We need 300,000 a year of the swivelling holder for a cleaning robot's front support wheel. Taking the swivel axis and the floor as datum, the wheel is 26 mm across and 13 mm wide and turns on a 3 mm steel axle, 20 mm long and knurled to 3.2 mm over 3 mm at one end, that lies 13 mm up and 6.5 mm behind the swivel axis; a 5 mm steel stem with an 8 mm head, 1.5 mm high, turns with the holder in the chassis above. The chassis gives it a round recess, 42 mm across, with its ceiling at 31 mm. On a hard landing the wheel may carry 46 N, and in daily use it runs into door sills and collects hair and damp from mopping.

Knocks and a sliding ceiling suit PA6, which is tough, even more so when damp, and runs well on plastic. The holder is moulded as a bowl 38 mm across, leaving 2 mm all round in the recess, so little hair gets in beside it.

The wheel stands in a 14 mm slot, open at the back, between cheeks about 3 mm thick. On the axle, 46 N over 2 × 3 × 3 mm is under 3 MPa. The axle's holes are 2.96 mm, so it is pressed in from the side, plain end first; they need a slide in the mould. Damp and creep ease the grip of PA6 on a plain pin, so the knurl bites into the cheek that it enters by and keeps the axle in.

The stem is pressed into a 4.96 mm hole from below, and its head fits in the 2 mm above the wheel. A raised ring 10 mm across ends 0.05 mm under the ceiling. It takes the vertical load close to the axis, where friction has the least lever.

The bowl's front is cut at 45 degrees down to 6 mm above the floor, so a sill slides under towards the wheel. Elsewhere the bowl is cored to 2 mm walls.

The model, in FreeCAD:

```python
"""Caster fork."""

import math
import FreeCAD as App
import Part
from FreeCAD import Vector

WALL = 2
TALL_DRAFT = 0.6
PRESS = 0.04  # a hole is so much smaller than the pin that is pressed in
LEAD_IN = 0.4
CASTER_D = 26
CASTER_W = 13
TRAIL = 6.5
FORK_D = 38
FORK_Z0 = 6
FORK_Z = 30
DOME_Z = 31


def rect(x0, x1, y0, y1, z):
    return Part.makePolygon([Vector(x0, y0, z), Vector(x1, y0, z), Vector(x1, y1, z), Vector(x0, y1, z), Vector(x0, y0, z)])


def block(x0, x1, y0, y1, z0, z1, draft):
    """The rectangle at z0, extruded to z1. It narrows by the draft, or widens if that is negative."""
    d = abs(z1 - z0) * math.tan(math.radians(draft))
    return Part.makeLoft([rect(x0, x1, y0, y1, z0), rect(x0 + d, x1 - d, y0 + d, y1 - d, z1)], True, True)


def fork_bowl(inset=0):
    """A bowl whose front is a ramp of 45 degrees, which leads a sill under the wheel."""
    r, low, ramp = FORK_D / 2 - inset, FORK_Z0 + inset, 2.5 + 1.4 * inset
    radius = 14
    axis_low, axis_top = Vector(0, 0, low), Vector(0, 0, FORK_Z)
    foot, corner, rim = Vector(0, r - 4.5 + inset / 2, low), Vector(0, r - 0.25, 15), Vector(0, r, FORK_Z)

    # the corner of the profile is rounded
    down, up = (foot - corner).normalize(), (rim - corner).normalize()
    turn = math.pi - down.getAngle(up)
    setback = radius * math.tan(turn / 2)
    start, end = corner + down * setback, corner + up * setback
    middle = corner + (down + up).normalize() * (radius / math.cos(turn / 2) - radius)

    profile = Part.Wire([
        Part.makeLine(axis_low, foot),
        Part.makeLine(foot, start),
        Part.Arc(start, middle, end).toShape(),
        Part.makeLine(end, rim),
        Part.makeLine(rim, axis_top),
        Part.makeLine(axis_top, axis_low),
    ])
    bowl = Part.Face(profile).revolve(Vector(0, 0, 0), Vector(0, 0, 1), 360)

    points = [(ramp, 0), (30, 0), (30, 40), (ramp - 40, 40), (ramp, 0)]
    side = Part.Face(Part.makePolygon([Vector(-30, y, z) for y, z in points]))
    return bowl.common(side.extrude(Vector(60, 0, 0)))


under, half, front = FORK_Z - WALL, CASTER_W / 2, TRAIL - CASTER_D / 2

# the hollow leaves a core around the wheel
core = block(-half - 3.4, half + 3.4, front - 3.2, 30, FORK_Z, FORK_Z0, -TALL_DRAFT)
fork = fork_bowl().cut(fork_bowl(WALL).cut(core))

# room for the wheel
fork = fork.cut(block(-half - 0.5, half + 0.5, front - 1.2, 22, FORK_Z0, under, TALL_DRAFT))

fork = fork.fuse(Part.makeCylinder(5, DOME_Z - 0.05 - FORK_Z, Vector(0, 0, FORK_Z))).removeSplitter()

# the upright pin's seat, with a chamfer at its mouth
seat_r = (5 - PRESS) / 2
fork = fork.cut(Part.makeCylinder(seat_r, DOME_Z - under, Vector(0, 0, under)))
fork = fork.cut(Part.makeCone(seat_r + LEAD_IN, seat_r, LEAD_IN, Vector(0, 0, under)))

# the wheel's axle
fork = fork.cut(Part.makeCylinder((3 - PRESS) / 2, FORK_D, Vector(-FORK_D / 2, TRAIL, CASTER_D / 2), Vector(1, 0, 0)))

result = fork.removeSplitter()
Part.show(result)
```
